Design the pivot pin for the folding legs of a seabed drill. Two leg plates, each 15 mm thick and 124 mm apart, have holes of 40.04 mm bored in line. At one place the pin carries a hydraulic cylinder's eye, 122 mm wide with a 40.1 mm bore. At the other it carries a foot by two 20 mm lugs just inside the plates. The leg folds between two cheeks that stand 10 mm off its plates, and both ends of the pin must pass them.

The cylinder works at 103 kN, and holds up to 173 kN while the drill string is pulled. The joint swings slowly in seawater and silt, must take fresh grease from outside, and must come apart on deck with hand tools. One design should serve both places. Twelve are needed a year.

A 39.94 mm shank slides through the bored plates by hand. A 48 mm head stops it at one side and a circlip at the other, with 0.5 mm of end play over the 154 mm grip. The head stands out 7 mm and the other end 6.4 mm, so both pass the cheeks; the pin is greased with the leg swung clear of them. It is turned from high-strength XM-19 bar with a yield strength of at least 725 MPa, a stainless steel that runs bare in seawater and needs no coating that the joint could wear off.

Grease enters at a threaded seat for a flush nipple in the head, runs down a 9 mm bore and leaves by two 4 mm ports, 25.5 and 128.5 mm under the head. The bore ends at 132.5 mm. At the foot each port opens in the middle of a lug. A single port at mid-grip would open between the lugs there, 41.5 mm from either, and they would have to be greased by hand. At the cylinder both ports open inside the eye, 9.5 mm from its ends, where silt would enter; its middle is packed with grease at assembly.

In shear, 86.5 kN on 1,189 mm² is 73 MPa. Bending is the weak point. At 173 kN it is about 120 MPa if the eye bears at its edges, but 541 if it bears evenly, and wear at the edges drives it that way. Annealed 316 yields at about 205, and would be too weak by 2.6 times. The XM-19 bar yields at 725 or more, 1.34 times the 541. The pin needs a proof load in the real joint before it is trusted.

The part in CadQuery (millimetres):

```python
"""Leg pin, of high-strength XM-19 bar that yields at 725 MPa or more."""

import math
import cadquery as cq

CLIP_GROOVE, CLIP_SLOT, CLIP_EDGE = 37.5, 1.85, 4  # DIN 471
PIN_PLAY = 0.06
END_PLAY = 0.5
PIN, PIN_HEAD = 40, 7
GREASE_THREAD, GREASE_PORT, NIPPLE_L = (10, 1), 4, 8  # a flush nipple in the head of each 40 pin
LEG_T = 15
LEG_GAP = 124
LUG_T, LUG_PLAY = 20, 0.5  # the foot's lugs, and their play off the leg's plates


def tan(a): return math.tan(math.radians(a))


def turned(profile):
    """Revolves (diameter, z) points about z."""
    return (
        cq.Workplane("XZ")
        .polyline([(d / 2, z) for d, z in profile])
        .close()
        .revolve(360, (0, 0, 0), (0, 1, 0))
    )


def headed_pin(d, grip):
    """Its head stands on z = 0, and a circlip sits under the grip."""
    shank = d - PIN_PLAY
    groove = -grip - END_PLAY
    end = groove - CLIP_SLOT - CLIP_EDGE
    e, collar = 1, d + 8
    return turned([
        (0, end), (shank - 2 * e, end), (shank, end + e),
        (shank, groove - CLIP_SLOT), (CLIP_GROOVE, groove - CLIP_SLOT), (CLIP_GROOVE, groove), (shank, groove),
        (shank, 0), (collar, 0), (collar, PIN_HEAD - e), (collar - 2 * e, PIN_HEAD), (0, PIN_HEAD),
    ])


LEG_GRIP = LEG_GAP + 2 * LEG_T
grip = LEG_GRIP
lug_mid = LEG_T + LUG_PLAY + LUG_T / 2
ports = (lug_mid, grip - lug_mid)  # under the head: each in the middle of a lug, and both inside the cylinder's eye

# The grease bore, with its drill point and the nipple's wider hole in the head
thread = GREASE_THREAD[0]
bore = GREASE_THREAD[0] - GREASE_THREAD[1]
nipple_end = PIN_HEAD - (NIPPLE_L + 3)
bore_end = -(max(ports) + 4)
grease_bore = turned([
    (0, PIN_HEAD), (thread, PIN_HEAD), (thread, nipple_end), (bore, nipple_end),
    (bore, bore_end), (0, bore_end - bore / 2 * tan(31)),
])

# The ports that lead from the bore to the joint
grease_ports = (
    cq.Workplane("YZ")
    .pushPoints([(0, -port) for port in ports])
    .circle(GREASE_PORT / 2)
    .extrude(PIN / 2)
)

result = headed_pin(PIN, grip).cut(grease_bore).cut(grease_ports)
```
